- This part carries a robot arm's hand in the mouth of its forearm and turns it. One per arm, 20,000 a year.
- Datum: the wrist axis, with z running back into the forearm from the mouth.
- Forearm (polycarbonate, two shells that close round this part): end wall from z = -1 to 1 with a 44.8 mm hole; behind it a 47 mm bore, up to a rib at z = 22.8 that is open to 43.2 mm. A 6 mm hole in its side at z = 10 lets a driver reach the hand's screw.
- Hand: a spigot 41.2 mm across with two flats 38.4 mm apart, from z = -3 to 19.9. It has a thread for a 2.6 mm screw in one flat, at z = 10. The hand must come off.
- Drive: a nylon pinion with 10 teeth, module 1, 20°, shifted out 0.3 mm. Its axis crosses the wrist axis at z = 34.5, and its teeth lie 16.4 to 20.8 mm out. Ratio 3.4:1. The nose of the drive's case reaches into the crown, to z = 24.1, and stays within 16.2 mm of the wrist axis there.
- The roll ends at 340°, against a 3 mm wide rib at z = 22.8 to 25.4, from 19.7 mm outward.
- Wires pass through the middle.
- Loads: 0.25 N m of torque, 0.2 N m of bending.

Journal, socket and gear are wanted in one place, so I make them one moulding. Acetal slides well on the polycarbonate forearm and on the nylon pinion.

The nose is 44.4 mm across and runs in the 44.8 mm mouth. Behind it the body steps out to 46.4 mm, so it can't leave through the hole. The step and the back face have 0.3 mm each to the wall and the rib.

The socket repeats the spigot's two flats, which carry the torque. The single radial screw only keeps the hand from sliding out, and its head sinks below the running surface.

A ratio of 3.4 to a 10-tooth pinion needs 34 crown teeth. They stand on a ring between radii of 16.8 and 19.2 mm, inside the pinion's width. Their flanks change along the radius, because the pressure angle grows outward. The ring is open inside for the wires and for the nose of the drive's case, which it clears by 0.6 mm.

A lug 3.6 mm wide on the back face meets the forearm's rib and ends the roll.

The part in CadQuery (millimetres):

```python
"""Wrist collar. The wrist's journal and its crown wheel; z points back into the forearm."""

import math
import cadquery as cq

WALL = 2
LOW_DRAFT = 0.5
LEAD_IN = 0.4
CLEAR = 2.9
COARSE = 1
SHIFT = 0.3  # pinions are shifted out and their wheels in
PINION_TEETH = 10
WRIST_DRIVE_X = -34.5  # from the mouth; this and the collar's lengths below count forward, against z
COLLAR_R, COLLAR_NOSE_R, COLLAR_FRONT, COLLAR_STEP, COLLAR_BACK, COLLAR_SCREW_X = 23.2, 22.2, 3, -1.3, -22.5, -10
CROWN_TEETH, CROWN_RING, CROWN_RISE = 34, (16.8, 19.2), 0.2
WRIST_FLAT = 19.2
WRIST_SPIGOT_R = 20.6


def cos(degrees):
    return math.cos(math.radians(degrees))


def tan(degrees):
    return math.tan(math.radians(degrees))


def peg(d, z0, z1, draft=LOW_DRAFT):
    """A round boss or hole, d across at z0, that narrows toward z1."""
    length = z1 - z0
    cone = cq.Solid.makeCone(d / 2, d / 2 - length * tan(draft), length, cq.Vector(0, 0, z0))
    return cq.Workplane(obj=cone)


def tooth_half_angle(module, teeth, shift, radius, backlash=0.08):
    """Half a tooth's angle at a radius; each gear is thinned by backlash x module."""
    base = module * teeth / 2 * cos(20)
    involute = lambda a: math.tan(a) - a
    pitch = (math.pi / 2 + 2 * shift * tan(20) - backlash) / teeth
    return math.degrees(pitch + involute(math.radians(20)) - involute(math.acos(min(base / radius, 1))))


def collar_screw_hole():
    """Lies along +y, through one of the socket's flats."""
    profile = [(0, WRIST_FLAT - 1), (CLEAR / 2, WRIST_FLAT - 1), (CLEAR / 2, WRIST_SPIGOT_R), (2.7, WRIST_SPIGOT_R), (2.8, COLLAR_R + 1), (0, COLLAR_R + 1)]
    return cq.Workplane("XY", origin=(0, 0, -COLLAR_SCREW_X)).polyline(profile).close().revolve(360, (0, 0, 0), (0, 1, 0))


def crown_gap():
    """The room for one pinion tooth in the crown, along +x; the pressure angle grows outward."""
    axis, root, sections = -WRIST_DRIVE_X, -WRIST_DRIVE_X - PINION_TEETH * COARSE / 2 - SHIFT - 1.25, []
    for radius in (CROWN_RING[0] - 0.3, CROWN_RING[1] + 0.3):
        rolling = radius * PINION_TEETH / CROWN_TEETH
        slope = math.tan(math.acos(PINION_TEETH * COARSE / 2 * cos(20) / rolling))
        half = lambda z: rolling * math.radians(tooth_half_angle(COARSE, PINION_TEETH, SHIFT, rolling, -0.15)) + (z - axis + rolling) * slope
        corners = [(-half(root), root), (half(root), root), (half(root + 2.5), root + 2.5), (-half(root + 2.5), root + 2.5)]
        sections.append(cq.Wire.makePolygon([cq.Vector(radius, y, z) for y, z in corners], close=True))
    return cq.Solid.makeLoft(sections, True)


front, step, back, (inner, outer) = -COLLAR_FRONT, -COLLAR_STEP, -COLLAR_BACK, CROWN_RING
tips = -WRIST_DRIVE_X - PINION_TEETH * COARSE / 2 - SHIFT + 0.8

socket = peg(2 * WRIST_SPIGOT_R + 0.55, front, back - WALL).intersect(
    cq.Workplane("XY", origin=(0, 0, front))
    .rect(60, 2 * (WRIST_FLAT + 0.28))
    .extrude(back - front, taper=LOW_DRAFT)
)
gap = crown_gap()
gaps = cq.Workplane("XY").polarArray(0, 0, 360, CROWN_TEETH).eachpoint(lambda loc: gap.moved(loc))

collar = (
    cq.Workplane("XZ")
    .polyline([(0, front), (COLLAR_NOSE_R - LEAD_IN, front), (COLLAR_NOSE_R - 0.07, front + LEAD_IN), (COLLAR_NOSE_R, step), (COLLAR_R, step),
               (COLLAR_R - 0.2, back), (outer, back), (outer - 0.07, tips + CROWN_RISE), (inner, tips), (0, tips)])
    .close()
    .revolve(360, (0, 0, 0), (0, 1, 0))
)
stop = cq.Workplane("XY").box(3, 3.6, 2).translate((-outer - 0.5, 0, back + 1))  # ends the wrist's roll
collar = (
    collar.union(stop)
    .cut(socket)
    .cut(peg(2 * inner, back - WALL, tips + 1, draft=-LOW_DRAFT))
    .cut(gaps)
    .cut(collar_screw_hole())
)

result = collar
```
